The sheet of a cargo door is 1.2 mm steel and its edges are floppy. Stiffen them from behind: 100 N on an edge may move it 1 mm at most.

Positions are from the lower hinge-side corner, x along the door, y up.
- Outline: (0, 0), (799, 0), (799, 204), (751, 249), (386, 249), (280, 322), (38, 322), (0, 277).
- Hinge leaves fill y = 30 to 86 and 200 to 256 along the hinge edge.
- A 25 mm square stile stands at x = 56.5. A rail of the same tube leaves it at y = 133 and ends at x = 775.
- The latch's striker stands across the door with its rear face at x = 777.
- There are 37 mm free behind the sheet.
- Vent holes of 17 mm pierce the sheet. Their lowest row, nine holes 47.5 mm apart, lies at y = 16 and runs from x = 400 to 780.
- All neighbours are weldable steel. Two a vehicle, 400 a year.

Depth is what stiffens an edge, so I stand a 25 x 2 mm flat bar on edge against the sheet, as deep as the stile and rail. The longest free edge is the lower one, about 740 mm from stile to front. With 20 mm of door sheet working with it the bar has 5,400 mm⁴. From mid-span to the front the lowest vent holes leave only 7.6 mm of that sheet whole, and the bar has 3,900 mm⁴. 100 N at mid-span then bends it 0.9 mm between firm supports. Alone it would give 1.5 mm. The give of stile and front corner comes on top and is to be measured.

The bar is bent the easy way, across its 2 mm, in nine bends of 4 mm inside radius. That needs no die and leaves one open loop to stitch-weld.

It runs 2 mm inside the door's edge. At the front it must stand at x = 777, behind the striker, where it closes the end of the rail. Straight up from the lower edge at x = 777 it would cross the last hole of the lowest vent row, and for 16 mm it would have no sheet to stand on. So it runs on to the door's corner at x = 797 and leans back from there to x = 777 at y = 97, just below the lock. That passes 3 mm outside the hole and holds the corner of the sheet too. At the hinge edge its ends stop at y = 20 and 264, which leaves both leaves free.

The part in build123d (millimetres):

```python
"""Door rim. Drawn in the vehicle's x and height: the door's lower hinge-side corner lies at (-227, 582)."""

import math
from functools import cache
from build123d import *

TUBE = 25
DOOR = [(-227, 582), (572, 582), (572, 786), (524, 831), (159, 831), (53, 904), (-189, 904), (-227, 859)]
FRONT_POST_X = 592.5
LOCK = (72, 62, 25)
STRIKER, STRIKER_GAP = (30, 56, 3), 2
STRIKER_SEAT = LOCK[2] + STRIKER_GAP + STRIKER[2]  # from the lock's foot to the striker's rear face
DOOR_RIM_T, DOOR_RIM_IN, DOOR_RIM_BEND = 2, 2, 4  # a flat bar on edge runs round a side door's back, that far inside its edge
DOOR_RIM_FRONT, DOOR_RIM_ENDS = FRONT_POST_X - TUBE / 2 - STRIKER_SEAT, (602, 846)  # it passes behind the striker, and leaves the hinges free
DOOR_RIM_KNEE = 679  # the lock's lower end: from the door's corner the rim leans back to here, outside the last vent hole


def inset(points, by):
    """An anticlockwise outline with every side moved inward."""
    moved = []
    for a, b, c in zip(points[-1:] + points[:-1], points, points[1:] + points[:1]):
        u, v = (Vector(b) - Vector(a)).normalized(), (Vector(c) - Vector(b)).normalized()
        reach = by / (1 + u.dot(v))
        moved.append((b[0] - (u.Y + v.Y) * reach, b[1] + (u.X + v.X) * reach))
    return moved


def folded(points, t, plane=Plane.XY, r=None):
    """Section of a folded sheet: one face follows the points, the metal lies to their left, bends have the inside radius r (t if left out)."""
    r, path = r or t, [Vector(p) for p in points]
    ways = [(b - a).normalized() for a, b in zip(path, path[1:])]
    left = [Vector(-w.Y, w.X) for w in ways]
    with BuildSketch(plane) as sketch:
        with BuildLine():
            for off in (0, t):
                here = path[0] + left[0] * off
                for k, corner in enumerate(path[1:-1]):
                    turn = math.atan2(ways[k].cross(ways[k + 1]).Z, ways[k].dot(ways[k + 1]))
                    back = (r + t * (turn > 0)) * math.tan(abs(turn) / 2)
                    start, end = corner - ways[k] * back + left[k] * off, corner + ways[k + 1] * back + left[k + 1] * off
                    Line(here, start)
                    TangentArc(start, end, tangent=ways[k])
                    here = end
                Line(here, path[-1] + left[-1] * off)
            Line(path[0], path[0] + left[0] * t)
            Line(path[-1], path[-1] + left[-1] * t)
        make_face()
    return sketch.sketch


def door_rim_path():
    """The rim's outer face, anticlockwise from below the hinges to above them."""
    heel, toe, chin, brow, *top = inset(DOOR, DOOR_RIM_IN)
    on_slope = brow[1] + (chin[1] - brow[1]) * (DOOR_RIM_FRONT - brow[0]) / (chin[0] - brow[0])
    return [(heel[0], DOOR_RIM_ENDS[0]), heel, toe, (DOOR_RIM_FRONT, DOOR_RIM_KNEE), (DOOR_RIM_FRONT, on_slope), brow, *top, (heel[0], DOOR_RIM_ENDS[1])]


@cache
def make_door_rim():
    """Stitch-welded to the door, the stile and the rail."""
    with BuildPart() as rim:
        extrude(folded(door_rim_path(), DOOR_RIM_T, r=DOOR_RIM_BEND), amount=TUBE, dir=(0, 0, 1))
    return rim.part


result = make_door_rim()
```
